At a robot's elbow, the forearm hangs between two ears of the lower arm. A stub axle on the right side carries the forearm's bearing and, outside the ear, a link that guides the wrist. Distances are in mm outward from the arm's mid-plane.

- Forearm: tapered roller bearing 65 × 100 × 23 from 56 to 79, with seal lips on 65 inside it and on 80 outside it, up to 90.
- Ear: 80 H7 bore from 98 to 163. The axle must be adjustable along it and then locked, with an M80 × 2 nut on the outer face.
- Link: two more such bearings, from 196 to 219 and from 292 to 315, with a seal lip on 75 just before them. They are set by an M65 × 2 nut.
- An M20 tie rod runs through the axle and draws it inward. A cap closes the link at 333.
- Cables pass inside 35.
- Loads: 29 kN at the forearm's bearing; two rods pull on the link with up to 5 kN each, at 205 and 390.
- 150 a year.

Everything here is round and on one axis, so the axle is turned from quenched and tempered 42CrMo4 and blackened.

From inside outward it steps from 65 to 80 mm at 79, where the shoulder pushes on the forearm's bearing. The 80 mm part slides in the ear, and an M80 × 2 thread begins behind a relief at the ear's face. There the rods' moment on it is greatest: 5 kN × (45 + 230) mm on 77 mm gives about 31 MPa.

A 75 mm land follows for the seal and ends at 196 as the shoulder for the link's first bearing. The stress is highest at this shoulder, as the seat is thinner: 5 kN × (9 + 194) mm on 65 mm gives about 38 MPa, still little for this steel. The 65 mm seat runs on to the M65 × 2 thread at the end.

The tie rod has a 22 mm bore. Its nut must stay under the link's cap, so the outer end is bored to 46 mm down to 296. Nut and rod end sit in there, with room for a socket.

CAD program (OpenSCAD, mm):

```openscad
// Right journal.

$fn = 180;

PLAY = 0.04;
LEAD_IN = 0.8;

ELBOW_BEARING = [65, 100, 23];  // tapered roller bearing 32013
ELBOW_SEAL = [80, 100, 10];
LINK_SEAL = [75, 100, 10];
ELBOW_INSET = ELBOW_SEAL[2] + 1;
ELBOW_FACE = 163;
JOURNAL_D = 80;
UPPER_FACE = 90;
LUG_GAP = 40;
ELBOW_SEAT = UPPER_FACE - ELBOW_INSET;
LINK_HUB = [-185, -338];
LINK_BEARING_DEPTH = 46;
JOURNAL_START = LUG_GAP - 1;
LINK_SEAT = ELBOW_INSET - LINK_HUB[0];
LINK_NUT = -LINK_HUB[1] - LINK_BEARING_DEPTH + ELBOW_BEARING[2];
TIE_NUT = 296;

JOURNAL_END = LINK_NUT + 14;
BEARING_R = ELBOW_BEARING[0] / 2;
JOURNAL_R = (JOURNAL_D - PLAY / 2) / 2;
SEAL_R = LINK_SEAL[0] / 2;
JOURNAL_GROOVE_R = 77 / 2;
NUT_GROOVE_R = 62 / 2;
TIE_R = 22 / 2;
TIE_NUT_R = 46 / 2;

// Points (r, z) along the turned steps, their outer edges chamfered.
outside = [
    // elbow bearing
    [BEARING_R - LEAD_IN, JOURNAL_START],
    [BEARING_R, JOURNAL_START + LEAD_IN],
    [BEARING_R, ELBOW_SEAT],
    // journal, with the groove at the end of its thread
    [JOURNAL_R - LEAD_IN, ELBOW_SEAT],
    [JOURNAL_R, ELBOW_SEAT + LEAD_IN],
    [JOURNAL_R, ELBOW_FACE - 5],
    [JOURNAL_GROOVE_R, ELBOW_FACE - 5],
    [JOURNAL_GROOVE_R, ELBOW_FACE - 1],
    [JOURNAL_R, ELBOW_FACE - 1],
    [JOURNAL_R, ELBOW_FACE + 17 - LEAD_IN],
    [JOURNAL_R - LEAD_IN, ELBOW_FACE + 17],
    // link seal
    [SEAL_R, ELBOW_FACE + 17],
    [SEAL_R, LINK_SEAT - LEAD_IN],
    [SEAL_R - LEAD_IN, LINK_SEAT],
    // link bearings and nut, with the groove at the end of its thread
    [BEARING_R, LINK_SEAT],
    [BEARING_R, LINK_NUT - 3],
    [NUT_GROOVE_R, LINK_NUT - 3],
    [NUT_GROOVE_R, LINK_NUT + 1],
    [BEARING_R, LINK_NUT + 1],
    [BEARING_R, JOURNAL_END - LEAD_IN],
    [BEARING_R - LEAD_IN, JOURNAL_END]
];

// The bore, from the top down.
inside = [
    [TIE_NUT_R + LEAD_IN, JOURNAL_END],
    [TIE_NUT_R, JOURNAL_END - LEAD_IN],
    [TIE_NUT_R, TIE_NUT],
    [TIE_R + LEAD_IN, TIE_NUT],
    [TIE_R, TIE_NUT - LEAD_IN],
    [TIE_R, JOURNAL_START + LEAD_IN],
    [TIE_R + LEAD_IN, JOURNAL_START]
];

module right_journal() {
    rotate_extrude()
        polygon(concat(outside, inside));
}

right_journal();
```
